A cartridge gun hangs on a cordless drill, and this arm stops the two from twisting against each other. It pivots on the gun's lug, which is 26 mm wide, on an M6 x 65 carriage bolt with a 6 mm square neck and a 16 mm head. A washer, disc springs and lock nut, 11 mm in all, also go on the bolt and clamp the joint with 600 N. Two screw bosses under the gun's housing, 14.5 mm either side of the middle and about 10 mm above the bolt's axis, stop the arm when it is swung right back. The far end has to hold the drill's handle just above the battery, 155 to 200 mm from the hinge. Handles are up to 50 mm wide. A hook-and-loop strap, 20 mm wide and 1.5 mm thick, closes the opening and needs an anchor. The drill pushes sideways with up to 25 N. The arm should be light, and stands up to site use. Please plan for 20,000 a year.

The arm has to be stiff sideways and light, so it is one PA6-GF30 moulding: two legs in open channel form, 18 mm deep with ribs of 1.6 mm, joined by two crossbars. At 200 mm, 25 N makes 5 Nm at the hinge, which the two eyes take as about 130 N each.

The eyes stand 26 mm apart and are 12 mm thick, so the bolt keeps 15 mm for the parts behind them. Each has a 6.5 mm square hole, which stops the bolt from turning while the nut is tightened. Two slides core the eyes; the rest leaves the mould in a straight pull.

Beyond the second crossbar the legs open into a fork. Raised lips, 10 mm high, run from 131 to 203 mm from the hinge, which covers the handle's range. Between them the opening narrows from about 60 to 38 mm, so a handle slides in until it lodges. The fork's bent ends have slots for the strap.

The model, in FreeCAD:

```python
"""Brace.

The hinge is the origin and the Y axis, and the legs run toward -X.
Z is up here, but at work this side faces down, toward the drill's battery.
"""

import FreeCAD as App
import Part
from FreeCAD import Vector
from math import cos, radians, sin, tan

WALL = 2
DRAFT = 1
FINE_DRAFT = 0.75  # ribs, bores and the brace
CHEEK_X = 13
DEPTH, RIB = 18, 1.6
TOP = DEPTH / 2
EYE_R, EYE_OUT, LEG_IN, LEG_OUT = 9.5, 25, 19, 24.5
BAR_1, BAR_2 = (-50, -60), (-121, -131)  # crossbars
WAIST_X, FORK_X, FORK_OUT, FORK_IN, WINDOW_Y = -96, -117, 47, 31, 22
FORK_SPLAY, REST_SPLAY, BAY_PITCH, BAYS = 1.5, 3.5, 24, 3
FORK_FLOOR, HORN_IN = -2, 33.5
KNEE_X, HORN_ANGLE, HORN_W, HORN_L, HORN_WALL = -230, 62, 25, 82.5, 2.5
REST_H, REST_T, REST_LEAN, REST_DRAFT = 10, 2, 3, 4  # the lips that bear on the drill's grip
REST_L, BUMP_W, BUMP_L, RAMP_L = BAYS * BAY_PITCH, 12, 13, 30
STRAP_W = 20
STRAP_AT = 58
SLOT_Y, SLOT_W = 40.5, 6  # for the strap, in each fork end

ORIGIN = Vector(0, 0, 0)
X_AXIS, Y_AXIS, Z_AXIS = Vector(1, 0, 0), Vector(0, 1, 0), Vector(0, 0, 1)
SHARP = 2  # the join type of an offset that keeps its corners


def both_legs(points):
    """An outline that is symmetric about the X axis, from its upper half."""
    return [*points, *((x, -y) for x, y in points[::-1])]


def both_sides(shapes):
    """Shapes with positive Y, and their mirror images."""
    return [*shapes, *(Part.Compound([shape]).mirror(ORIGIN, Y_AXIS) for shape in shapes)]


def around(points):
    """Each point of a closed polygon, between its neighbours."""
    return zip(points[-1:] + points[:-1], points, points[1:] + points[:1])


def bisect(before, corner, after):
    """Half of the angle at a corner, and the direction of its bisector."""
    a, b = (before - corner).normalize(), (after - corner).normalize()
    return a.getAngle(b) / 2, (a + b).normalize()


def outline(points, radius=0, corners=()):
    """A polygon, with a radius at some of its corners."""
    vertices = [Vector(x, y, 0) for x, y in points]
    spans = []
    for point, (before, corner, after) in zip(points, around(vertices)):
        if point in corners:
            half, inward = bisect(before, corner, after)
            reach = radius / tan(half)
            spans.append([
                corner + (before - corner).normalize() * reach,
                corner + inward * (radius / sin(half) - radius),
                corner + (after - corner).normalize() * reach,
            ])
        else:
            spans.append([corner])
    edges = []
    for previous, span in zip(spans[-1:] + spans[:-1], spans):
        edges.append(Part.LineSegment(previous[-1], span[0]).toShape())
        if len(span) > 1:
            edges.append(Part.Arc(*span).toShape())
    return Part.Wire(edges)


def rectangle(x, y, length, width):
    """A rectangle with its centre at (x, y)."""
    a, b = length / 2, width / 2
    return outline([(x - a, y - b), (x + a, y - b), (x + a, y + b), (x - a, y + b)])


def flat(points):
    """A polygonal face."""
    return Part.Face(Part.makePolygon([*points, points[0]]))


def horn(along, across):
    """A point (X, Z) of a bent fork end: along it from the knee, and across it from its front face."""
    a = radians(HORN_ANGLE)
    return KNEE_X - along * cos(a) + across * sin(a), TOP - along * sin(a) - across * cos(a)


def horn_at(z, across):
    return horn((horn(0, across)[1] - z) / sin(radians(HORN_ANGLE)), across)


def fork_out(x):
    return FORK_OUT + (FORK_X - x) * tan(radians(FORK_SPLAY))


FAR_X, LOW_Z = -290, -80  # beyond the fork's ends


def drafted(plan, depth, angle):
    """A prism that has its drawn size at the top of the brace, and narrows downward (or grows, if the angle is negative)."""
    end = plan.makeOffset2D(-depth * tan(radians(angle)), SHARP).translated(Vector(0, 0, -depth))
    return Part.makeLoft([plan, end], True).translated(Vector(0, 0, TOP))


def tapered(points, depth, angle, top=TOP):
    """A prism with flat sides that narrows downward, from a convex polygon."""
    inset = depth * tan(radians(angle))
    start = [Vector(x, y, top) for x, y in points]
    end = []
    for before, corner, after in around(start):
        half, inward = bisect(before, corner, after)
        end.append(corner + inward * (inset / sin(half)) - Vector(0, 0, depth))
    sides = [flat([start[i - 1], start[i], end[i], end[i - 1]]) for i in range(len(start))]
    return Part.makeSolid(Part.makeShell([flat(start), flat(end), *sides]))


def sideways(profile, start=-2 * FORK_OUT, end=2 * FORK_OUT):
    """A prism along Y, from a profile in X and Z. It spans the whole brace unless its ends are given."""
    face = Part.Face(profile.rotated(ORIGIN, X_AXIS, 90))
    return face.translated(Vector(0, start, 0)).extrude(Vector(0, end - start, 0))


def lengthways(points, start, length):
    """A prism toward -X, from a profile in Y and Z."""
    return flat([Vector(start, y, z) for y, z in points]).extrude(Vector(-length, 0, 0))


def brace_plan():
    """The outer walls."""
    bends = [(WAIST_X, LEG_OUT), (FORK_X, FORK_OUT)]
    return outline(both_legs([(0, LEG_OUT), *bends, (FAR_X, fork_out(FAR_X))]), 18, both_legs(bends))


def brace_openings():
    """The spaces between the legs: at the hinge, between the grip rests, and between the fork's ends."""
    knee = BAR_2[1] - BAYS * BAY_PITCH - 1
    inner = (knee, FORK_IN + (BAR_2[1] - knee) * tan(radians(REST_SPLAY)))
    return [
        both_legs([(BAR_1[0], LEG_IN), (-BAR_1[0], LEG_IN)]),
        both_legs([(BAR_2[1], FORK_IN), inner]),
        both_legs([(knee + 10, HORN_IN), (FAR_X - 10, HORN_IN)]),
    ]


def brace_window():
    front, waist, rear = (BAR_1[1], LEG_IN - 1), (WAIST_X, WINDOW_Y), (BAR_2[0], WINDOW_Y)
    return outline(both_legs([front, waist, rear]), 5, both_legs([front, rear]))


def brace_underside():
    """All that lies under the brace: the fork's legs and their bent ends are open toward the drill."""
    inside = outline([(BAR_2[1], LOW_Z), (BAR_2[1], -TOP - 1), (BAR_2[1] - 2, FORK_FLOOR), horn_at(FORK_FLOOR, HORN_WALL), horn_at(LOW_Z, HORN_WALL)])
    between = outline(both_legs([(x, fork_out(x) - HORN_WALL + 0.3) for x in (FORK_X, FAR_X)]))
    tip = horn(HORN_L, 0)
    bends = [horn_at(-TOP, HORN_W), horn(HORN_L, HORN_W)]
    below = outline(
        [(0, -TOP), *bends, tip, (FAR_X - 40, tip[1]), (FAR_X - 40, LOW_Z - 40), (60, LOW_Z - 40), (60, 0), (EYE_R - 1, 0)],
        7,
        bends,
    )
    return sideways(inside).common(drafted(between, TOP - LOW_Z, -FINE_DRAFT)).fuse(sideways(below))


def brace_pockets():
    """The pockets with positive Y."""
    knee = BAR_2[1] - BAYS * BAY_PITCH
    middle = (HORN_IN + fork_out(KNEE_X)) / 2
    centre = Vector((knee + KNEE_X) / 2, middle, 0)
    diagonal = rectangle(centre.x, centre.y, knee - KNEE_X + 3, RIB - 0.2)
    solid_parts = [
        *(space.makeOffset2D(RIB, SHARP) for space in (brace_window(), *(outline(opening) for opening in brace_openings()))),
        *(
            rectangle(x, 0, RIB + 0.1, 4 * FORK_OUT)
            for x in (-26, BAR_1[0] - RIB / 2, *(BAR_2[1] - i * BAY_PITCH for i in range(BAYS + 1)))
        ),
        rectangle(0, RIB / 2 - 2 * FORK_OUT, 2 * -FAR_X, 4 * FORK_OUT),
        rectangle(0, 0, 2 * EYE_R + 1, 2 * EYE_OUT),
        outline(both_legs([(WAIST_X + 22, FORK_OUT), (WAIST_X, FORK_OUT)])),  # where two walls run into one
        outline(both_legs([(WAIST_X, WINDOW_Y + RIB + 0.1), (BAR_2[1], WINDOW_Y + RIB + 0.1)])),
        outline(both_legs([(KNEE_X - 1, 2 * FORK_OUT), (FAR_X, 2 * FORK_OUT)])),
        diagonal.rotated(centre, Z_AXIS, -28),
        diagonal.rotated(centre, Z_AXIS, 28),
    ]
    pockets = Part.Face(brace_plan().makeOffset2D(-RIB, SHARP))
    for part in solid_parts:
        pockets = pockets.cut(Part.Face(part))
    crossbar = outline([(BAR_2[1] + RIB, RIB / 2), (BAR_2[0] - RIB, RIB / 2), (BAR_2[0] - RIB, WINDOW_Y), (BAR_2[1] + RIB, WINDOW_Y)])
    return [*pockets.Faces, Part.Face(crossbar)]


def eye_cores():
    depth = EYE_OUT - CHEEK_X - 3
    lean = depth * tan(radians(FINE_DRAFT))
    groove = Part.Face(  # a groove under the bolt's head
        outline([(5.8, EYE_OUT), (7.5, EYE_OUT), (7.5 - lean, EYE_OUT - depth), (5.8 + lean, EYE_OUT - depth)])
    ).revolve(ORIGIN, Y_AXIS, 360)
    square = tapered(  # square for the neck of a DIN 603 bolt
        both_legs([(-6.5 / 2, 6.5 / 2), (6.5 / 2, 6.5 / 2)]), EYE_OUT - CHEEK_X, FINE_DRAFT, EYE_OUT
    ).rotated(ORIGIN, X_AXIS, -90)
    return groove, square


def strap_slot():
    """Through the front wall of the far fork end, beside the bar that the strap is sewn round"""
    start, z = horn(STRAP_AT - 0.5, HORN_WALL)
    end = STRAP_AT + STRAP_W + 0.5
    front, rear = start + 0.2, start + 0.2 - STRAP_W
    near, far = SLOT_Y - 0.3, SLOT_Y + SLOT_W + 0.3
    slot = tapered([(front, near), (front, far), (rear, far), (rear, near)], 2 * STRAP_W, FINE_DRAFT, z + 10)
    return slot.common(sideways(outline([horn(0, -50), horn(0, 50), horn(end, 50), horn(end, -50)])))


def rest_length():
    """The space behind the drafted tip of a grip rest."""
    lean = tan(radians(REST_DRAFT))
    return sideways(outline([(REST_L, REST_H), (REST_H * lean - REST_L, REST_H), (-DEPTH * lean - REST_L, -DEPTH), (REST_L, -DEPTH)]))


def grip_rest():
    """The lip on the far leg that bears on the drill. The origin is on the top edge of the leg's inner wall."""
    inner, floor = -REST_LEAN - REST_T, FORK_FLOOR - TOP
    lip = lengthways(
        [(RIB / 2, floor), (RIB / 2, 0), (0.3, 0), (-REST_LEAN, REST_H), (inner, REST_H), (0.3 - REST_T, 0), (-0.3, floor)],
        0.5,
        REST_L + WALL,
    ).common(rest_length())
    ramp = tapered(  # ramp that narrows the throat of the fork
        [(1, -REST_LEAN - 0.5), (1, -BUMP_W), (-BUMP_L, -BUMP_W), (-RAMP_L, -REST_LEAN - 0.5)],
        REST_T,
        DRAFT,
        REST_H,
    )
    skirt = tapered(  # and its skirt
        [(1, -BUMP_W), (-BUMP_L, -BUMP_W), (-BUMP_L, REST_T - BUMP_W), (1, REST_T - BUMP_W)],
        REST_H,
        DRAFT,
        REST_H,
    )
    return lip.fuse(ramp).fuse(skirt).removeSplitter()


def rest_end():
    """The crossbar's front wall, which rises to close the ends of the grip rests."""
    x, throat, top = BAR_2[1], FORK_IN - BUMP_W - 0.3, TOP + REST_H
    face = both_legs([(-TOP, FORK_IN + 0.5), (TOP, FORK_IN + 0.5), (top, FORK_IN - REST_LEAN + 0.2), (top, throat), (TOP, throat - 0.2)])
    wall = outline([(x - 0.3, -TOP), (x + 1, -TOP), (x + RIB, TOP), (x + RIB - 0.2, top), (x - 0.9, top)])
    return sideways(wall).common(lengthways([(y, z) for z, y in face], 0, -FAR_X))


side = outline([(EYE_R, LOW_Z), horn_at(LOW_Z, 0), (KNEE_X, TOP), (EYE_R, TOP)], 22, [(KNEE_X, TOP)])
brace = drafted(brace_plan(), TOP - LOW_Z, -FINE_DRAFT).common(sideways(side))
for opening in brace_openings():
    brace = brace.cut(tapered(opening, TOP - LOW_Z, FINE_DRAFT))
brace = brace.cut(drafted(brace_window(), DEPTH + 1, FINE_DRAFT))
brace = brace.cut(brace_underside())
for pocket in brace_pockets():
    floor = FORK_FLOOR if pocket.CenterOfMass.x < BAR_2[1] else -TOP
    brace = brace.cut(both_sides([drafted(pocket.OuterWire, TOP - floor - 2, FINE_DRAFT)]))

buttress = sideways(  # buttress behind the grip rest
    outline([(WAIST_X + 2, TOP), (BAR_2[1], TOP), (BAR_2[1], TOP + REST_H - 0.5)]), WINDOW_Y, WINDOW_Y + RIB
)
eye = Part.makeCylinder(EYE_R, EYE_OUT - CHEEK_X, Vector(0, CHEEK_X, 0), Y_AXIS).fuse(  # hinge eye
    sideways(outline([(0, 0), (-EYE_R + 0.1, 2), (-EYE_R - 0.3, -TOP), (0, -TOP)]), CHEEK_X, EYE_OUT)
)
web = flat([  # web that meets the screw boss when the brace is swung right back
    Vector(-EYE_R, CHEEK_X + 0.5, -TOP),
    Vector(-20, CHEEK_X + 0.5, -TOP),
    Vector(-26, LEG_IN + 1, -TOP),
    Vector(-EYE_R, LEG_IN + 1, -TOP),
]).extrude(Vector(0, 0, 4))
rest = grip_rest().rotated(ORIGIN, Z_AXIS, -REST_SPLAY).translated(Vector(BAR_2[1], FORK_IN, TOP))

brace = brace.fuse([*both_sides([buttress, eye, web, rest]), rest_end()]).removeSplitter()
brace = brace.cut(both_sides([*eye_cores(), strap_slot()]))

result = brace.removeSplitter()
Part.show(result)
```
